A motion base stands on three floor pads, and each pad needs an inclined seat for the universal joints of two legs. The seat faces the machine's middle at 40 degrees to the floor. Take as datum the point on its face midway between the joints, 110.9 mm above the pad's base plate, which is 866 mm wide. The joints sit 235 mm to either side, with their centres 132 mm out from the face, measured square to it. Each joint stands on two steel seat pads, 100 mm along the slope and 186 mm across, which are welded onto the face and milled to 7 mm thick once the whole pad is welded and stress-relieved. Each joint is held by four M16 screws at ±112 mm along the slope and ±70 mm across, and located by two 12 mm dowels at ±118 mm along it. The seat rests on the base plate and on four upright ribs, 20 mm thick, centred 95 and 370 mm to either side and 210 mm high. A leg pushes or pulls with up to 40 kN. The pad stands indoors, and 18 seats are needed a year.

The seat has to carry 40 kN between ribs that leave 255 mm clear. The plate is 25 mm S355, 327 mm long on its face, and two dowel holes weaken it in mid-span. A straight pull, taken as a line there, gives 40,000 × 255 / 4 / 31,500 mm³ = 81 MPa, which leaves room for the leg's sideways pull.

It is sawn from wide flat bar, 760 mm long, so that it ends flush with the outer ribs. Both long edges are bevelled at 40 degrees. The lower one then lies flat on the base plate for welding, and the upper one finishes level with the ribs' tops. That bevel would leave a sharp tip, so the tip is blunted from below, and the side edges get a 0.5 mm chamfer.

The M16 threads and dowel holes go right through. They are made on the welded pad, in a jig, so welding can't shift them. All of them fall between the ribs.

CAD program (FreeCAD, mm):

```python
"""Pad slope. Its face is z = 0 and x runs uphill; both edges are cut level. The sides' edges and the upper tip are broken."""

import math
import FreeCAD as App
import Part
from FreeCAD import Vector


def corners(x, y):
    return [(i * x, j * y) for i, j in ((1, 1), (-1, 1), (-1, -1), (1, -1))]


EDGE_BREAK = 0.5  # chamfer on the large plates' edges, which hands and cables meet; small plates are tumbled instead
FLOOR_T = 25
PAD_T = 20
RIB_T = 20
RIB_H = 210
RIB_Y = (-370, -95, 95, 370)
SLOPE, SLOPE_T = 40, 25
TIP_BEVEL = 60  # degrees: blunts the slope's upper tip from below
SEAT_T = 7
SLOPE_W = 2 * RIB_Y[-1] + RIB_T
SLOPE_SIN, SLOPE_TAN = math.sin(math.radians(SLOPE)), math.tan(math.radians(SLOPE))
FIXED_H = 125
FIXED_SCREWS = corners(112, 70)
DOWEL = 12
DOWELS = [(-118, 0), (118, 0)]
LOW_Y = 235
LOW_Z = 257
PAD_TOP = FLOOR_T + PAD_T
SLOPE_DROP = FIXED_H + SEAT_T  # from a lower joint's centre to the slope's face
SLOPE_Z = LOW_Z - SLOPE_DROP * math.cos(math.radians(SLOPE))
SLOPE_FROM = (PAD_TOP - SLOPE_Z) / SLOPE_SIN  # along the slope's face
SLOPE_TO = SLOPE_FROM + RIB_H / SLOPE_SIN
SLOPE_TIP = SLOPE_TO + (SLOPE_T - EDGE_BREAK) / SLOPE_TAN
SLOPE_SCREWS, SLOPE_DOWELS = ([(x, y + j * LOW_Y) for j in (-1, 1) for x, y in points] for points in (FIXED_SCREWS, DOWELS))


def bores(d, depth, points):
    """Cylinders that go down from the slope's face."""
    return [Part.makeCylinder(d / 2, depth, Vector(x, y, -depth)) for x, y in points]


shift, heel = SLOPE_T / SLOPE_TAN, SLOPE_TIP - EDGE_BREAK / math.tan(math.radians(TIP_BEVEL))
profile = [
    (SLOPE_FROM + shift, -SLOPE_T),
    (heel, -SLOPE_T),
    (SLOPE_TIP, EDGE_BREAK - SLOPE_T),
    (SLOPE_TO, 0),
    (SLOPE_FROM, 0),
]
points = [Vector(x, -SLOPE_W / 2, z) for x, z in profile]
slope = Part.Face(Part.makePolygon(points + points[:1])).extrude(Vector(0, SLOPE_W, 0))

# the sides' long edges, which run along x
side_edges = [e for e in slope.Edges if e.BoundBox.YLength < 0.01 and e.BoundBox.ZLength < 0.01]
slope = slope.makeChamfer(EDGE_BREAK, side_edges)

slope = slope.cut(bores(16, SLOPE_T, SLOPE_SCREWS) + bores(DOWEL, SLOPE_T, SLOPE_DOWELS))

result = slope
Part.show(result)
```
